Ten joints of a robot hand are locked by a sliding pin each, which makes 10,000 pins a year. Measured along the joint's axis from the finger's middle plane, the turning link offers a 5.54 mm bore between 1.3 and 3.6 mm, with four keys, 1.1 mm wide, that stand inward to a radius of 1.65. The fixed cheek follows with a toothed seat from 3.7 to 4.8 mm: 24 pointed teeth, 5.36 mm across their tips at the mouth, 0.6 mm high, narrowing by 12° a side. Beyond it a 1.6 mm hole leads outside, where a 1 mm string is drawn across the axis between horns 9.4 mm high, over a floor at 5.5. A coil spring, 2.4 mm outside and 2.04 inside, pushes outward with 0.5 to 0.7 N from a floor 4.7 mm on the other side of the middle plane. The spring must lock the joint against 0.16 N m. Before it is freed the finger's tendon is eased, so that only a rubber return band still turns the joint, with up to 11 N mm; 1.7 N from the string must then free it. Both links are nylon, greased, in damp air.

The pin has to bridge two links when the spring pushes it and lie wholly in one when the string does. Its toothed end stands at 4.8 mm when locked. A stroke of 1.3 mm brings it to 3.5, just inside the turning link.

I mould it in acetal, which slides on nylon and hardly swells in damp air. The head is 5.3 mm across, with four slots of 1.34 mm for the keys. At 0.16 N m a key bears 160 / (4 x 2.1) = 19 N, about 25 MPa. The teeth follow the seat's 12° taper, which leans their flanks by only 5°, too little for the torque to drive the pin out. The same friction holds the pin against the string: under 0.16 N m it would take about 9 N, so the tendon has to be eased first. The band's 11 N mm then presses keys and teeth with 11 / 2.1 = 5.2 N each. At a friction of 0.1 that holds the pin with 2 x 0.1 x 5.2 = 1.04 N, of which the flanks' lean gives back 0.46 N. With the spring's 0.7 N the string needs about 1.3 N of its 1.7. Both ends of the head have a 0.25 mm lead-in, so it finds keys and teeth.

A 1.4 mm stem reaches 8.3 mm, well above the string's floor and below the horns, with a rounded end for the string. On the other side a 5.7 mm shank guides the spring. With the joint freed it ends at 4.4 mm, 0.3 short of the spring's floor.

CAD program (CadQuery, mm):

```python
"""Brake pin. A dog clutch. Its head slides on four keys in the trunnion, and its spring keeps its pointed, tapered teeth in the cheek. The string,
drawn taut over the stem, pushes it wholly into the trunnion and frees the joint. 
z = 0 is the head's inner face."""

import math
import cadquery as cq

SLIGHT = 0.6  # degrees, on ribs, lanes and pins
CLUTCH_D, CLUTCH_TIP, CLUTCH_ROOT, CLUTCH_TEETH, CLUTCH_PLAY, CLUTCH_TAPER = 5.3, 5.2, 4, 24, 0.24, 12  # the play is on diameters and across keys
CLUTCH_AT = 2.6
CLUTCH_DISC = 3.5
CLUTCH_FLOOR = 4.8
CLUTCH_LEAD = 0.25
KEYS, KEY_W, KEY_R = 4, 1.1, 1.65
PIN_D = 1.4
PIN_TOP = 8.3
PIN_SHANK = 5.7


def sin(angle):
    return math.sin(math.radians(angle))


def cos(angle):
    return math.cos(math.radians(angle))


def tan(angle):
    return math.tan(math.radians(angle))


def teeth(tip_d, root_d, count, z):
    points = []
    for k, d in enumerate((tip_d, root_d) * count):
        angle = 180 * (k + 1) / count
        points.append((d / 2 * cos(angle), d / 2 * sin(angle), z))
    return cq.Wire.makePolygon([cq.Vector(*point) for point in points], close=True)


def clutch_ring(z, play=0.0):
    """The teeth at height z of the joint. Their flanks lean by 5 degrees, too slightly for a torque to drive the pin out."""
    size = 1 + (play - 2 * (z - CLUTCH_DISC) * tan(CLUTCH_TAPER)) / CLUTCH_TIP
    return teeth(CLUTCH_TIP * size, CLUTCH_ROOT * size, CLUTCH_TEETH, z - CLUTCH_AT)


def clutch_keys(height, play=0.0):
    """Each takes the place of two teeth."""
    return (
        cq.Workplane("XY")
        .polarArray(KEY_R - play / 2 + CLUTCH_D / 4, 0, 360, KEYS)
        .rect(CLUTCH_D / 2, KEY_W + play)
        .extrude(height)
    )


rings = [clutch_ring(CLUTCH_DISC), clutch_ring(CLUTCH_FLOOR - CLUTCH_LEAD), clutch_ring(CLUTCH_FLOOR, -2 * CLUTCH_LEAD)]
head = (
    cq.Workplane("XY")
    .circle(CLUTCH_D / 2)
    .extrude(CLUTCH_DISC - CLUTCH_AT)
    .union(cq.Workplane(obj=cq.Solid.makeLoft(rings, True)))
    .cut(clutch_keys(CLUTCH_FLOOR, CLUTCH_PLAY))
    .faces("<Z")
    .edges()
    .chamfer(CLUTCH_LEAD)
)
stem = cq.Workplane("XY").circle(PIN_D / 2).extrude(PIN_TOP - CLUTCH_AT)
shank = cq.Solid.makeCone(
    PIN_D / 2, PIN_D / 2 - PIN_SHANK * tan(SLIGHT), PIN_SHANK, cq.Vector(0, 0, 0), cq.Vector(0, 0, -1)
)

result = head.union(stem).faces(">Z").edges().fillet(0.3).union(cq.Workplane(obj=shank))
```
